- Turns a shaft's rotation into the travel of a 2 m belt axis: 192 mm a turn, up to 940 rpm, reversing all day.
- Belt: 8M tooth form, 30 mm wide, tensioned to 500 N a strand.
- Shaft: 22 mm seat with a 6 x 6 x 28 mm round-ended key, which stands 2.5 mm out of it. A collar and a spacer locate the pulley, 18.5 mm either side of the belt's middle.
- Two separate guide rings keep the belt on: 48.1 mm bore, 66 mm outside, 1.5 mm thick. They must become one unit with the pulley.
- Housing: a room 42 mm wide, 76 mm high, with its front wall 35 mm from the axis. Screws can be tightened only from behind.
- Worst torque, in an emergency stop: about 41 N m. That is 436 N thrust plus 2 kg of rotor and gearing at 446 m/s², on a 30.6 mm radius.
- Annual need: 400.

With 8 mm pitch, 192 mm a turn means 24 teeth, and an outside diameter of 59.7 mm. The toothed part is 32 mm wide, which gives the belt 1 mm of play on each side.

The pulley speeds up and brakes with every move, so it is made of aluminium, with about a third of steel's inertia. The key is the point to check. In an emergency stop it pushes with 41 / 0.011 = 3.7 kN on 22 x 2.5 mm of keyway, or 68 MPa, which 6061 bears well.

Two M4 set screws, at 90° and 180° from the key, take out the play that would knock at each reversal. Their threads are 10 mm long, and wider holes lead to them from the rim.

At each end is a 48 mm seat for a guide ring, with a lip that is rolled over the ring to 49 mm. No screws are needed there. The blank is turned and broached, and its grooves are milled.

The model, in CadQuery:

```python
"""Drive pulley."""

import math
import cadquery as cq

CLEAR = {3: 3.4, 4: 4.5, 5: 5.5, 6: 6.6}
LEAD_IN = 0.5
KEY = 6
KEY_HUB_DEPTH = 2.8
HTD8 = dict(pitch=8, line=0.686, back=2.25, tooth=3.35, tooth_r=2.55, groove=3.4, groove_r=2.7, tip_r=0.4)
MAIN_TEETH, MAIN_BELT_WIDTH = 24, 30
BELT_PLAY, FLANGE_THICK, STAKE_LENGTH, STAKE_LAP = 1, 1.5, 1, 0.5
MAIN_FLANGE = (48, 66)
MAIN_HALF = MAIN_BELT_WIDTH / 2 + BELT_PLAY + FLANGE_THICK + STAKE_LENGTH
SET_SCREW_ANGLES = (90, 180)
SET_SCREW_THREAD = 10
DRIVE_BORE = 22


def drill(d, start, floor):
    """A blind hole along x, from start in to floor, that ends in the drill's point."""
    return (
        cq.Workplane("XY")
        .polyline([(floor - 0.3 * d, 0), (floor, d / 2), (start, d / 2), (start, 0)])
        .close()
        .revolve(360, (0, 0), (1, 0))
    )


def turned(*outline):
    """A body of revolution about z, from (diameter, z) pairs."""
    return (
        cq.Workplane("XZ")
        .polyline([(d / 2, z) for d, z in outline])
        .close()
        .revolve(360, (0, 0), (0, 1))
    )


def pulley_radius(form, teeth):
    return teeth * form["pitch"] / math.tau - form["line"]


def toothed_disc(form, teeth, half):
    """A tooth stands on +x."""
    radius = pulley_radius(form, teeth)
    grooves = (
        cq.Workplane("XY")
        .polarArray(radius, 180 / teeth, 360, teeth)
        .slot2D(2 * form["groove"], 2 * form["groove_r"])
        .extrude(half, both=True)
    )
    return (
        cq.Workplane("XY")
        .circle(radius)
        .extrude(half, both=True)
        .rotate((0, 0, 0), (0, 0, 1), 180 / teeth)
        .cut(grooves)
        .edges("|Z")
        .filter(lambda e: math.hypot(e.Center().x, e.Center().y) > radius - 0.01)
        .fillet(form["tip_r"])
    )


def pulley_rim(half, seat, staked):
    """The end of a flange's seat, as (diameter, z): turned as a lip, which is then rolled over the flange."""
    if staked:
        return [(seat, half - STAKE_LENGTH), (seat + 2 * STAKE_LAP, half - STAKE_LENGTH), (seat + 2 * STAKE_LAP, half)]
    return [(seat, half + STAKE_LAP), (seat - 2 * STAKE_LENGTH, half + STAKE_LAP), (seat - 2 * STAKE_LENGTH, half)]


def keyed_hub(wheel, bore_d, radius, half):
    """A keyway on +x, and two set screws from the rim."""
    keyway = cq.Workplane("XY").box(bore_d / 2 + KEY_HUB_DEPTH, KEY, 2 * half, centered=(False, True, True))
    wheel = wheel.cut(keyway)
    screw = cq.Workplane("YZ", origin=(bore_d / 4, 0, 0)).circle(4 / 2).extrude(radius - bore_d / 4)
    screw = screw.union(drill(CLEAR[4], radius, bore_d / 2 + SET_SCREW_THREAD))
    for angle in SET_SCREW_ANGLES:
        wheel = wheel.cut(screw.rotate((0, 0, 0), (0, 0, 1), angle))
    return wheel


def main_pulley(bore_d, staked):
    """Teeth between two seats, whose rims are staked over the flanges."""
    cheek = MAIN_HALF - STAKE_LENGTH - FLANGE_THICK
    side = [*pulley_rim(MAIN_HALF, MAIN_FLANGE[0], staked), (bore_d + 2 * LEAD_IN, MAIN_HALF), (bore_d, MAIN_HALF - LEAD_IN)]
    return (
        toothed_disc(HTD8, MAIN_TEETH, cheek)
        .cut(cq.Workplane("XY").circle(bore_d / 2).extrude(MAIN_HALF, both=True))
        .union(turned(*side, *((d, -z) for d, z in reversed(side))))
    )


staked = True

wheel = main_pulley(DRIVE_BORE, staked)
result = keyed_hub(wheel, DRIVE_BORE, pulley_radius(HTD8, MAIN_TEETH), MAIN_HALF)
```
